Please design the bracket that ties the front upper part of each rear corner cover to the tugger's frame. There is one per side, mirrored in position only, so 400 a year.

The cover is 3 mm ABS, thermoformed, and its inner face leans inward about 5° going up. Level with the bracket's foot is the top of a steel shelf with an M6 thread, 32 mm in from the cover's inner face, measured 11 mm above the shelf, at half the bracket's height. The screw is an M6 × 16 with an 18 mm washer, driven from straight above.

The frame is welded, so that thread may be 2 mm out in any direction. Covers must still swap between vehicles without fitting. The bracket holds the cover in place against hands and knocks; no towing load reaches it. No fixing may show outside.

A cover that fits any vehicle needs its play at the screw and none at the cover. The block is therefore glued to the cover, and its foot has a 10 mm hole for the M6 screw. That gives 2 mm each way, and the 18 mm washer still covers the hole.

The face is 30 wide and 22 high and follows the cover's lean, less 0.15 mm for glue. Sintering in PA12 gives that curved face without a tool, and the same shape serves both sides.

From the face the block slopes down to a foot 8 mm thick, which reaches 44 mm in. The slope ends 20 mm from the cover, so the washer lies flat and a straight key comes down past it. The foot's free corners have an 8 mm radius.

The model, in CadQuery:

```python
"""Quarter block."""

import math
import cadquery as cq

wall = 3
bond = 0.15
tail_rows = ((0, 125, 355, 20, 0, 0), (60, 153, 358, 20, 0, 0), (150, 187, 362, 20, 0, 0), (245, 192, 362, 20, 2, 0),
             (315, 186, 355, 20, 4, 0), (360, 164, 346, 20, 4, 0), (400, 146, 335, 20, 4, 0), (430, 130, 322, 20, 4, 0))
tail_open = -440  # x where the skin ends, inside its neighbour
shelf_t = 8
bridge_z = 306
rear_shelf_top = bridge_z + shelf_t
block_w, block_h, block_reach, block_hole = 30, 22, 44, 32  # blocks bonded into the covers
block_hole_d = 10


def tan(degrees):
    return math.tan(math.radians(degrees))


def row_at(rows, v):
    """The row at station v, on a cubic B-spline over the given rows."""
    rows = [[2 * a - b for a, b in zip(*rows[:2])], *rows, [2 * b - a for a, b in zip(*rows[-2:])]]
    k = min(max(int(v), 0), len(rows) - 4)
    f = v - k
    weights = ((1 - f) ** 3, 3 * f ** 3 - 6 * f * f + 4, -3 * f ** 3 + 3 * f * f + 3 * f + 1, f ** 3)
    return [sum(w * r[i] for w, r in zip(weights, rows[k:k + 4])) / 6 for i in range(6)]


def row_point(row, open_x, t):
    """A point of a row: t runs from -1 at its left end, through the middle, to 1."""
    z, x, half, corner, rise, taper = row
    d = abs(open_x - x) * t * t * (0.3 + 0.7 * t * t)
    y = half * math.sqrt(1 - math.exp(-d / corner)) * (1 - taper / 100 * math.exp(-(d / 220) ** 2))
    return cq.Vector(x + math.copysign(d, open_x - x), math.copysign(y, t), z + d * tan(rise))


def skin_point(rows, open_x, v, t, depth=0):
    """The point that lies depth under the skin, and the skin's outward normal there."""
    row, step = row_at(rows, v), 0.001
    along = row_point(row, open_x, t + step) - row_point(row, open_x, t - step)
    upward = row_point(row_at(rows, v + step), open_x, t) - row_point(row_at(rows, v - step), open_x, t)
    normal = upward.cross(along).normalized() * math.copysign(1, open_x - row[1])
    return row_point(row, open_x, t) - normal * depth, normal


def solve(function, low, high):
    """Where a function changes its sign."""
    rising = function(high) > function(low)
    for _ in range(30):
        middle = (low + high) / 2
        low, high = (low, middle) if (function(middle) > 0) == rising else (middle, high)
    return low


def on_skin(rows, open_x, z, x, depth=0):
    """The point of a skin's left half at height z and a given x, and the normal there."""
    def station(v):
        row = row_at(rows, v)
        return solve(lambda t: row_point(row, open_x, t).x - x, -1, 0)
    v = solve(lambda v: row_point(row_at(rows, v), open_x, station(v)).z - z, 0, len(rows) - 1)
    return skin_point(rows, open_x, v, station(v), depth)


def block_line(surface, seat_z):
    """The cover's inner line at a block, with x toward the cover. surface(z) gives a point and its normal."""
    point, normal = surface(seat_z + block_h / 2)
    out = cq.Vector(normal.x, normal.y, 0).normalized()
    line = []
    for z in (0, block_h / 2, block_h):
        near, facing = surface(seat_z + z)
        origin = cq.Vector(point.x, point.y, seat_z + z)
        line.append(((near - origin).dot(facing) / out.dot(facing) - bond, z))
    return line


def tail_surface(x, depth=wall):
    return lambda z: on_skin(tail_rows, tail_open, z, x, depth)


line = block_line(tail_surface(x=-330), rear_shelf_top)

# A block whose face follows its cover
result = (
    cq.Workplane("XZ")
    .spline(line)
    .lineTo(line[-1][0] - 5, block_h)
    .lineTo(-20, 8)
    .lineTo(-block_reach, 8)
    .lineTo(-block_reach, 0)
    .close()
    .extrude(block_w / 2, both=True)
    .edges("|Z").edges("<X").fillet(8)
    .faces("<Z").workplane(origin=(-block_hole, 0, 0))
    .hole(block_hole_d)
)
```
